On each side of our underwater vehicle a bumper tube runs forward, turns down at the nose and comes back to a skid. The upper end of the starboard one needs an anchor under the hull's side flange. Twelve a year.

Datum: hull axis; x outward to starboard, z up, y aft from the front of the dome's band. The tube is 25 mm across, lies along y at x 297, z -36, and ends at y 557. A 34 mm collar on it stops at y 512 and passes on the knocks. A 6.6 mm hole crosses the tube vertically at y 537.

Two M8 bolts come down through the flange at x 265, y 590 and 685, and reach 13 mm below the seat at z -20. The flange's outer edge is at x 290, and its rim comes down to z -17. Keep within x 320 and above z -65.

The tube starts to bend at about 1 kN; allow 2 kN along it. Sea water and gravel.

The tube's axis is 32 mm outboard of the bolts, so a 2 kN knock also twists the block: 64 N m over the 95 mm bolt pitch is about 670 N across each bolt. Two clamped M8 bolts take that easily.

I mill it from 6061-T6 flat bar, 59 mm wide and 190 mm long, then tumble and anodise it. The seat is at z -20. Outside the flange a lip rises to z -12, which puts 11 mm of metal over the tube for the M6 thread of its cross screw. The screw goes in from below.

The socket is 25.5 mm wide and 46 mm deep. The tube enters 45 mm, so its collar meets the front face before its end touches the bottom. At least 4.3 mm of wall surrounds the socket. The M8 threads are 17 mm deep and blind.

The part in build123d (millimetres):

```python
"""Starboard bumper block. Here x runs to port, so the block lies at negative x."""

from math import radians, tan
from typing import NamedTuple
from build123d import *

UP = (0, 0, 1)
DOWN = (0, 0, -1)
FORE = (0, -1, 0)
HIGH = (Align.CENTER, Align.CENTER, Align.MAX)
PITCH = {3: 0.5, 4: 0.7, 5: 0.8, 6: 1, 8: 1.25, 10: 1.5, 16: 2}
TAP_DRILL = {3: 2.5, 4: 3.3, 5: 4.2, 6: 5, 8: 6.8, 10: 8.5, 16: 14}
CLEAR = {3: 3.4, 4: 4.5, 5: 5.5, 6: 6.6, 8: 9, 10: 11, 16: 17}
SINK = 2.24  # ISO 10642 head over its thread
LEDGE = 20
FLANGE_X = 290
BOLT_X, BOLT_FIRST, BOLT_PITCH = 265, 590, 95
FLANGE_BOLTS = [(226, 432), (247, 498), *[(BOLT_X, BOLT_FIRST + k * BOLT_PITCH) for k in range(9)], (BOLT_X - 3, BOLT_FIRST + 9 * BOLT_PITCH), (253, 1525)]
BLOCK_BOLTS = FLANGE_BOLTS[2:4]
BUMPER_D = 25
BUMPER_X = 297
BUMPER_Z = -36
BLOCK_X, BLOCK_Y, BLOCK_BOTTOM, BLOCK_LIP, SOCKET = (256, 315), (512, 702), -54, -12, 45
PIN_IN = 25


class Bore(NamedTuple):
    """A drilled hole: its mouth, the way out of it, the drill and its depth; tapped or countersunk if given."""
    at: tuple
    out: tuple
    d: float
    depth: float
    tap: float = 0
    tap_depth: float = 0
    sink: float = 0
    pitch: float = 0
    through: bool = False

    def seat(self, lift=0):
        return facing(Vector(self.at) + Vector(self.out) * lift, self.out)


def facing(at, way):
    return Location(Plane(at, z_dir=way))


def tapped(at, out, m, deep):
    return Bore(at, out, TAP_DRILL[m], deep + 2.5 * PITCH[m], m, deep)


def tapped_through(at, out, m, thick):
    return Bore(at, out, TAP_DRILL[m], thick + 2.5 * PITCH[m], m, thick, through=True)


def clearance(at, out, m, thick, sunk=False):
    return Bore(at, out, CLEAR[m], thick + 0.5, sink=SINK * m * sunk)


def drill(bores):
    """Cuts the holes from the part being built."""
    tools = []
    for b in bores:
        r, top = b.d / 2, (b.tap or b.d) / 2
        side = [(b.sink / 2, 0), (top, top - b.sink / 2)] if b.sink else [(top, 0)]
        side += [(top, -b.tap_depth), (r, -b.tap_depth)] if b.tap else []
        outline = Wire.make_polygon([(x, 0, z) for x, z in [(0, 0), *side, (r, -b.depth), (0, -b.depth - r * tan(radians(31)))]])
        tools.append(b.seat() * Solid.revolve(Face(outline), 360, Axis.Z))
    add(tools, mode=Mode.SUBTRACT)


def across(y):
    """A sketch plane with x to port and its y up, which extrudes forward from y."""
    return Plane.XZ.offset(-y)


BLOCK_SOCKET_D = BUMPER_D + 0.5


def block_holes(side):
    pin = (side * BUMPER_X, BLOCK_Y[0] + PIN_IN)
    return [tapped((side * x, y, -LEDGE), UP, 8, 17) for x, y in BLOCK_BOLTS] + [clearance((*pin, BLOCK_BOTTOM), DOWN, 6, 8), tapped_through((*pin, BLOCK_LIP), UP, 6, BLOCK_LIP - BUMPER_Z - BUMPER_D / 2 + 1)]


side = -1

with BuildPart() as block:
    with BuildSketch(across(BLOCK_Y[1])):
        corners = [(BLOCK_X[0], BLOCK_BOTTOM), (BLOCK_X[1], BLOCK_BOTTOM), (BLOCK_X[1], BLOCK_LIP), (FLANGE_X + 1, BLOCK_LIP), (FLANGE_X + 1, -LEDGE), (BLOCK_X[0], -LEDGE)]
        Polygon(*[(side * x, z) for x, z in corners[::side]], align=None)
    extrude(amount=BLOCK_Y[1] - BLOCK_Y[0])
    with Locations(facing((side * BUMPER_X, BLOCK_Y[0], BUMPER_Z), FORE)):
        Cylinder(BLOCK_SOCKET_D / 2, SOCKET + 1, align=HIGH, mode=Mode.SUBTRACT)
    drill(block_holes(side))

result = block.part
```
